To lock a switch box shut, a padlock with a 6 mm shackle goes through this part where it stands out of the closed cover. It is held on the inner face of the box's 1.5 mm right wall and rises through a slot in the cover, 5 mm wide and 30 mm long, whose middle lies 2.6 mm in from that face; the cover's top is 1.7 mm above the box's rim, and the cover turns about an axis 237.6 mm in from the same face and 17 mm below the rim, so the slot travels along an arc. People may pull at the locked cover by hand; the unit is used indoors, and 2,000 are built a year.

The cover's slot moves on an arc, and this sets the shape. By the time the slot has risen to the hasp's tip it has moved 3.6 mm inward, while a 2 mm sheet in a 5 mm slot has only 1.5 mm free on each side. An upright hasp would jam. This one is bent inward by 8 degrees, 8 mm below the rim, and so follows the arc closely enough.

It is laser cut from 2 mm S235, bent once and painted. The lower part lies flat on the wall, with two 4.2 mm holes for rivets, so that it can't turn. At 27 mm wide it has 1.5 mm of play at each end of the slot.

The shackle's hole is 6.5 x 13 mm and begins 3.7 mm above the cover, so a 6 mm shackle passes over the sheet. Above the hole 7 mm of steel remains to take a pull on the cover. The tip's corners are rounded by 7 mm for the hands.

The model, in build123d:

```python
"""Hasp. Leans in along the arc of the cover's slot.

The origin is in the middle of the sheet at the bend: 1 mm in from the wall's inner face
and 8 mm below the box's rim. x points out through the wall, z up.
"""

from math import cos, radians, sin, tan
from build123d import *

HASP_W = 27
HASP_LEAN = 8
HASP_RIVETS = [(-7, -12), (7, -22)]


def polar(r, angle):
    return Vector(r * cos(radians(angle)), r * sin(radians(angle)))


CUT = Mode.SUBTRACT


def strip(plane, path, t, width, r=None):
    """Sheet of thickness t, bent along a middle line; r: the inside radius of each bend."""
    start, *corners = [Vector(p) for p in path]
    with BuildPart() as bent:
        with BuildSketch(plane):
            with BuildLine():
                for corner, following, inside in zip(corners, corners[1:], r or [t] * len(corners)):
                    before, after = (corner - start).normalized(), (following - corner).normalized()
                    setback = (inside + t / 2) * tan(radians(before.get_angle(after) / 2))
                    Line(start, corner - before * setback)
                    start = corner + after * setback
                    TangentArc(corner - before * setback, start, tangent=before)
                Line(start, corners[-1])
            trace(line_width=t)
        extrude(amount=width / 2, both=True)
    return bent.part


lean = Plane((0, 0, 0), (0, 1, 0), (cos(radians(HASP_LEAN)), 0, sin(radians(HASP_LEAN))))
with BuildPart() as hasp:
    add(strip(Plane.XZ, [(0, -29), (0, 0), polar(10, 90 + HASP_LEAN)], 2, HASP_W))
    with BuildSketch(lean) as tip:
        Polygon((-HASP_W / 2, 10), (HASP_W / 2, 10), (HASP_W / 2, 36), (-5, 32), align=None)
        fillet(tip.vertices().sort_by(Axis.Y)[-2:], 7)
        with Locations((2, 20)):  # for a 6 mm shackle
            SlotOverall(13, 6.5, rotation=90, mode=CUT)
    extrude(amount=1, both=True)
    with Locations(Plane.YZ), Locations(HASP_RIVETS):
        Hole(4.2 / 2)

result = hasp.part
```
